A robot's head holds a depth camera behind a dark window. This part is the face that carries the window and covers the bracket. One per robot, 100 a year; the head's outer surface is given as data.

Datum: the middle of the camera's front; y to the rear, z up.
- Camera: 90 × 25 mm in front, with round ends. Its lenses lie within 73 mm of width and are 9 mm high.
- Window: 86 × 24 mm, round ends, 2 thick, bonded in from the front.
- Bracket: a steel shelf whose underside is at z = −15.5, with M3 threads at x = ±45, y = 48. Screws come from below.
- A separate skull closes the rear along a given line.
- The neck, 85 mm across, rises into the head from below. The head nods 30° each way about an axis at y = 82, z = −87.
- The face comes off forward for service.

The window's seat decides most of the front. It is a recess of 86.6 × 24.6 mm, 2 mm deep, which lets the window drop in flush with its rim. The play is 0.6 mm in all, because a PA12 print of this length is true only to about ±0.3 mm: a recess of 86.2 mm could come out at 85.9 mm, too short for the window even before any paint. This one comes out at 86.3 mm or more. The seat is masked from paint, which would eat into that play. A ledge 2.8 mm wide all round takes the glue and leaves an opening of 81 × 19 mm, clear of the lenses. The ledge is 1.6 mm thick and ends 0.4 mm before the camera, so the face never pushes it out of line.

From the seat a bevel flares forward to the skin. It widens at a rate of 6.7 mm on each side for 9 mm of depth, and runs further down onto the cheeks.

Two lugs, 5 mm thick and 12 wide, reach in from the side walls under the steel shelf. Their screws are driven from below, so none shows.

The throat is cut with a 94 mm cylinder leaned by 30°, which keeps the chin off the neck at full nod.

The rest is a 2.5 mm wall, printed in PA12 and painted. Mouth and forehead field are shallow relief in the same print, about 4 and 0.8 mm deep; the forehead keeps 1.7 mm of wall. The groove over the brow is a slit 2.5 mm wide and about 11 mm deep in the middle, with a rib behind it that leaves a 2 mm floor.

The part in CadQuery (millimetres):

```python
"""Face shell. The brief's datum, the middle of the camera's front, lies at (0, -78, 1379) here; the axes point the same way."""

import math
import cadquery as cq

CLEARANCE = {2: 2.4, 2.5: 2.9, 3: 3.4, 4: 4.5, 5: 5.5, 6: 6.6, 8: 9}
SHELL_WALL = 2.5
NECK_D = 85
PITCH_Y, PITCH_Z = 4, 1292
BRACKET_T = 3
HEAD = [
    (1268, (5, -64), (10, -62), (14, -57), (17, -48), (18, -30), (16, -12), (11, -6), (5, -5)),
    (1270, (9, -74), (19, -71), (26, -62), (31, -46), (34, -20), (32, 6), (23, 18), (9, 20)),
    (1291, (16, -84), (34, -79), (44, -66), (50, -45), (53, -10), (50, 26), (36, 46), (14, 50)),
    (1320, (22, -88), (47, -83), (58, -68), (63, -42), (64, -4), (59, 37), (42, 59), (17, 64)),
    (1350, (24, -89), (54, -84), (64, -68), (68, -40), (69, 0), (64, 43), (46, 68), (19, 74)),
    (1385, (25, -88), (57, -83), (66, -67), (69, -40), (69, 0), (64, 43), (46, 68), (19, 74)),
    (1412, (24, -83), (54, -78), (63, -63), (66, -38), (66, 0), (62, 41), (45, 66), (18, 71)),
    (1434, (20, -66), (43, -62), (52, -50), (55, -31), (56, -2), (52, 31), (38, 51), (15, 55)),
    (1443, (12, -42), (25, -39), (31, -32), (34, -20), (34, -3), (31, 15), (23, 28), (9, 30)),
    (1445, (4, -18), (9, -17), (12, -14), (13, -10), (13, -4), (12, 2), (8, 7), (3, 8)),
]
JAW_LINE = [(85, 1338), (20, 1348), (-20, 1347), (-44, 1334), (-55, 1305), (-61, 1262)]  # y, z: the face ends along this line
TEMPLE_LINE = [(-44, 1425), (0, 1416), (46, 1402)]  # and the skull shows between this line and the crown
CROWN_LINE = [(-44, 1429), (85, 1416)]
FACE_BACK_Y = 54
THROAT = [(-62, 1255), (-62, 1266), (-42, 1287), (-24, 1303), (80, 1307), (80, 1255)]  # y, z: opening for the neck
NECK_RANGE = (90, 30)  # yaw and pitch, each way
WINDOW, WINDOW_Z, WINDOW_Y, WINDOW_T = (86, 24), 1379, -82, 2
WINDOW_PLAY = 0.3  # on each side, for the print's tolerance; the seat is masked from paint
CHEEK_DROP = 7  # by which the window's bevel runs further down than up
BROW, BROW_Z = (110, 2.5), 1404
FOREHEAD_HALF, FOREHEAD_Z, FOREHEAD_Y, FOREHEAD_DEPTH = 27, 1410, -42, 0.8  # a sunk field from the brow up to the crown
MOUTH, MOUTH_Z, MOUTH_Y = (38, 22), 1320, -83
FACE_LUG = (45, -30)
CAMERA = (90, 25, 25)


def block(x, y, z):
    size = [abs(b - a) for a, b in (x, y, z)]
    return cq.Workplane("XY").box(*size, centered=False).translate((min(x), min(y), min(z)))


def smoothed(rows, steps, closed=False):
    """Points on the cubic B-spline that the rows control; an open one starts and ends on its first and last row."""
    beyond = lambda a, b: [2 * p - q for p, q in zip(a, b)]
    rows = [rows[-1], *rows, *rows[:2]] if closed else [beyond(rows[0], rows[1]), *rows, beyond(rows[-1], rows[-2])]
    spans = len(rows) - 3
    out = []
    for i in range(spans * steps + (not closed)):
        k = min(i // steps, spans - 1)
        t = i / steps - k
        weights = ((1 - t) ** 3, 3 * t**3 - 6 * t * t + 4, -3 * t**3 + 3 * t * t + 3 * t + 1, t**3)
        out.append([sum(w * v for w, v in zip(weights, column)) / 6 for column in zip(*rows[k : k + 4])])
    return out


def evened(rows, count):
    """So many rows at even steps along that B-spline; a loft through uneven ones bulges."""
    fine = smoothed(rows, 24)
    run = [0]
    for a, b in zip(fine, fine[1:]):
        run.append(run[-1] + max(abs(q - p) for p, q in zip(a, b)))
    steps = [run[-1] * k / (count - 1) for k in range(count)]
    return [next((row for row, r in zip(fine, run) if r >= step), fine[-1]) for step in steps]


def inset(rings, wall):
    """The rings of a skin moved inward by the wall. The end rings stay flat, and move inward along the body too."""
    last, out = len(rings) - 1, []
    for i, loop in enumerate(rings):
        middle = sum(loop, cq.Vector()) / len(loop)
        onward = (loop[0] - middle).cross(loop[len(loop) // 4] - middle).normalized()
        shift = onward * {0: wall, last: -wall}.get(i, 0)
        moved = []
        for k, point in enumerate(loop):
            along = onward if i in (0, last) else rings[i + 1][k] - rings[i - 1][k]
            inward = along.cross(loop[(k + 1) % len(loop)] - loop[k - 1]).normalized()
            moved.append(point + inward * wall + shift)
        out.append(moved)
    return out


def lofted(rings):
    """A solid through rings of points, which run anticlockwise about the way from the first ring to the last."""
    count, wires = len(rings[0]), []
    quarter = count // 4
    for loop in rings:
        way = lambda k: ((loop[(k + 1) % count] - loop[k - 1]) * 8 - (loop[(k + 2) % count] - loop[k - 2])) / 12
        edges = [
            cq.Edge.makeSpline(
                (loop * 2)[k : k + quarter + 1],
                tangents=[way(k), way((k + quarter) % count)],
                parameters=list(range(quarter + 1)),
                scale=False,
            )
            for k in range(0, count, quarter)
        ]
        wires.append(cq.Wire.assembleEdges(edges))
    return cq.Workplane(obj=cq.Solid.makeLoft(wires))


def hull_rings(rows):
    net = evened([[z, *(v for point in half for v in point)] for z, *half in rows], 3 * len(rows))
    halves = [(z, list(zip(flat[::2], flat[1::2]))) for z, *flat in net]
    return [[cq.Vector(x, y, z) for x, y in smoothed([(-x, y) for x, y in half[::-1]] + half, 2, closed=True)] for z, half in halves]


def hull(wall=0):
    """The head's skin, or with a wall the room inside it."""
    rings = hull_rings(HEAD)
    return lofted(inset(rings, wall) if wall else rings)


def both(x, y):
    return [(-x, y), (x, y)]


def across(points, half, curved=()):
    """A prism from side to side, on an outline (y, z) that follows the curve and then the points."""
    outline = cq.Workplane("YZ")
    if curved:
        outline = outline.spline(curved).polyline(points, includeCurrent=True)
    else:
        outline = outline.polyline(points)
    return outline.close().extrude(half, both=True)


SHELF_TOP = WINDOW_Z - CAMERA[2] / 2


def skull_region(gap):
    """What belongs to the skull: under the jaw line, behind the cheeks, and the wedge between temple and crown."""
    jaw, temple = [(y - gap, z + gap) for y, z in JAW_LINE], [(y, z - gap) for y, z in TEMPLE_LINE]
    crown = [(y, z + gap) for y, z in CROWN_LINE]
    under = across([(-60, 1250), (100, 1250), (100, 1340)], 90, jaw)
    behind = across([(FACE_BACK_Y - gap, 1385), (FACE_BACK_Y - gap, 1330), (95, 1330), *crown[::-1]], 90, temple)
    return under.union(behind)


def chin_room():
    """Room for the chin when the head nods."""
    return (
        cq.Workplane("XY", origin=(0, PITCH_Y, PITCH_Z))
        .transformed(rotate=(-NECK_RANGE[1], 0, 0))
        .moveTo(0, -PITCH_Y)
        .circle((NECK_D + 9) / 2)
        .extrude(-80)
    )


def front_plane(y, z):
    return cq.Workplane("XZ", origin=(0, y, z))


wide, high = WINDOW
inside = (
    front_plane(WINDOW_Y + WINDOW_T + 1.6, WINDOW_Z - CHEEK_DROP / 2)
    .slot2D(wide + 14, high + 16 + CHEEK_DROP)
    .extrude(20)
    .union(block((-BROW[0] / 2 - 3, BROW[0] / 2 + 3), (-95, -70), (BROW_Z - 4, BROW_Z + 4)))
    .union(block((-MOUTH[0] / 2 - 3, MOUTH[0] / 2 + 3), (-95, MOUTH_Y + 2.5), (MOUTH_Z - 15, MOUTH_Z + 14)))
)
for x, y in both(*FACE_LUG):
    inside = inside.union(block((x - math.copysign(5, x), 2 * x), (y - 6, y + 6), (SHELF_TOP - BRACKET_T - 5, SHELF_TOP - BRACKET_T)))

face = (
    hull()
    .cut(hull(SHELL_WALL).cut(inside))
    .cut(skull_region(0.3))
    .cut(across(THROAT, 90))
    .cut(chin_room())
)

# bevel round the window
bevel = (
    front_plane(WINDOW_Y, WINDOW_Z)
    .slot2D(wide + 2 * WINDOW_PLAY, high + 2 * WINDOW_PLAY)
    .transformed(offset=(0, -CHEEK_DROP / 2, 9))
    .slot2D(wide + 2 * 7, high + 2 * 7 + CHEEK_DROP)
    .loft()
)
face = face.cut(bevel)
for grow, depth in ((WINDOW_PLAY, WINDOW_T), (-2.5, 10)):
    face = face.cut(front_plane(WINDOW_Y, WINDOW_Z).slot2D(wide + 2 * grow, high + 2 * grow).extrude(-depth))

# groove over the brow
face = face.cut(front_plane(-72, BROW_Z).slot2D(*BROW).extrude(20))

forehead = block((-FOREHEAD_HALF, FOREHEAD_HALF), (-100, FOREHEAD_Y), (FOREHEAD_Z, 1450)).cut(hull(FOREHEAD_DEPTH))
face = face.cut(forehead)

mouth = (
    front_plane(MOUTH_Y, MOUTH_Z)
    .polyline([(-MOUTH[0] / 2, MOUTH[1] / 2), (6 - MOUTH[0] / 2, -MOUTH[1] / 2), (MOUTH[0] / 2 - 6, -MOUTH[1] / 2), (MOUTH[0] / 2, MOUTH[1] / 2)])
    .close()
    .extrude(10)
    .edges("|Y")
    .fillet(5)
)
face = face.cut(mouth)

face_screws = (
    cq.Workplane("XY", origin=(0, 0, SHELF_TOP - BRACKET_T - 5))
    .pushPoints(both(*FACE_LUG))
    .circle(CLEARANCE[3] / 2)
    .extrude(5)
)
face = face.cut(face_screws)

result = face
```
